Between the reducer of a bending robot joint and the link that it swings sits a small coupling. It clamps the output bearing's inner ring and centres the link.

All heights from the face where it presses on that inner ring:
- The reducer's carrier ends 0.78 mm below, inside the bearing's 38.1 mm bore. The ring lies on a shim, picked to the measured parts so that it stands 0.03 mm proud until the coupling is screwed down. The carrier has four M3 threads on a 22 mm circle and a 3 mm dowel on the same circle, at 45 degrees, that runs on into the link.
- The input shaft's end rises 0.6 mm above the carrier and turns fast; it is up to 10 mm thick.
- The link's face lies 1.5 mm above, with a 12 mm centring hole. Its screws pass through this part into the carrier.
- A fixed cover with a 44.6 mm opening surrounds it.
- Torque: 5.7 N m working, 9.9 N m at the motor's peak, and up to 19 N m when the power is cut and the motor brakes the swinging arm.
- The screws' preload must not distort the bearing clamp.

Make six a year.

Every centring surface is round and on one axis, so the cap is turned from 6061 bar and then drilled.

The preload decides its section. If the cap rested only on the bearing ring, four screws 11 mm from the centre would dish it. A 38.05 mm pilot therefore reaches down 0.78 mm and seats on the carrier right under the screws. The 43 mm flange only nips the bearing ring, and clears the fixed cover by 0.8 mm.

A pocket of 13.5 mm, 1.25 mm deep, keeps the pilot off the turning shaft end and still leaves 2.5 mm of metal in the middle, spigot included. Round the spigot's foot, where the pocket is the wider of the two, 1.0 mm is left. The spigot is 11.96 mm and 1.5 mm high, an easy fit in the link's hole.

Braking torque at the screws' circle is 19 / 0.011 = 1730 N, shared by four clamped screws and the dowel, whose hole is a slip fit. Tightened to 1.2 kN each, the screws hold 4 x 1200 x 0.15 = 720 N by friction. The dowel takes the other 1010 N from the carrier into the link. Even if all of it pressed on the cap's hole, 3 x 2.0 mm, that would be 170 MPa; 6061-T6 yields at 276 MPa. A single dowel also pushes the link sideways, and the spigot holds against it with the same 1010 N: 94 MPa on the 12 x 0.9 mm where it touches the link, and 84 MPa across the 12 x 1.0 mm round its foot.

The part in CadQuery (millimetres):

```python
"""Bend cap."""

from math import cos, radians, sin
import cadquery as cq

THIN = 2.28
PLATE = 6.35
M3_CLEAR = 3.4
LEAD_IN = 0.3
REAMED_SLIP = 0.02
SLIM_H = 2 * THIN + PLATE
OUTPUT_BEARING = (38.1, 47.625, 4.762)  # four-point thin section, 1.5 inch bore
OUTPUT_Z = 5.65
OUTPUT_TOP = OUTPUT_Z + OUTPUT_BEARING[2]
RING_NIP = 0.03
CLAMP_Z = OUTPUT_TOP - RING_NIP
CARRIER_TOP = 9.6
CAP_D, CAP_SCREW_R = 43, 11
CAP_PILOT_D, CAP_PILOT_H, CAP_POCKET_D, CAP_POCKET_H = 38.05, CLAMP_Z - CARRIER_TOP, 13.5, 1.25
SPIGOT_D = 11.96
SPIGOT_H = 1.5
DOWEL_D = 3
DOWEL_ANGLE = 45
FORK_GAP = 21
LINK_T = 3 * PLATE
LINK_PLAY = (FORK_GAP - LINK_T) / 2
BEND_CAP_H = SLIM_H + LINK_PLAY - CLAMP_Z


def polar(r, angle, centre=(0, 0)):
    return centre[0] + r * cos(radians(angle)), centre[1] + r * sin(radians(angle))


def circle_of(r, count, start=0):
    return [polar(r, start + 360 * k / count) for k in range(count)]


def with_lead_in(d):
    """The sizes of a fitting hole with a chamfered mouth."""
    return dict(diameter=d, cskDiameter=d + 2 * LEAD_IN, cskAngle=90)


def from_below(point, z=0):
    """Workplane for a hole that enters the underside."""
    return cq.Workplane(cq.Plane(origin=(*point, z), xDir=(1, 0, 0), normal=(0, 0, -1)))


CAP_HOLES = circle_of(CAP_SCREW_R, 4)
DOWEL_AT = polar(CAP_SCREW_R, DOWEL_ANGLE)


def cap_section(height):
    """z = 0 bears on the output bearing's inner ring, and the pilot's end on the carrier."""
    pocket, spigot = CAP_POCKET_H - CAP_PILOT_H, height + SPIGOT_H
    return [(0, pocket), (CAP_POCKET_D / 2, pocket), (CAP_POCKET_D / 2, -CAP_PILOT_H), (CAP_PILOT_D / 2, -CAP_PILOT_H), (CAP_PILOT_D / 2, 0),
            (CAP_D / 2, 0), (CAP_D / 2, height - LEAD_IN), (CAP_D / 2 - LEAD_IN, height), (SPIGOT_D / 2, height),
            (SPIGOT_D / 2, spigot - LEAD_IN), (SPIGOT_D / 2 - LEAD_IN, spigot), (0, spigot)]


result = (
    cq.Workplane("XZ")
    .polyline(cap_section(BEND_CAP_H))
    .close()
    .revolve(360, (0, 0, 0), (0, 1, 0))
    .copyWorkplane(cq.Workplane("XY", origin=(0, 0, BEND_CAP_H)))
    .pushPoints(CAP_HOLES)
    .hole(M3_CLEAR)
    .copyWorkplane(from_below(DOWEL_AT, -CAP_PILOT_H))
    .pushPoints([(0, 0)])
    .cskHole(**with_lead_in(DOWEL_D + REAMED_SLIP))
)
```
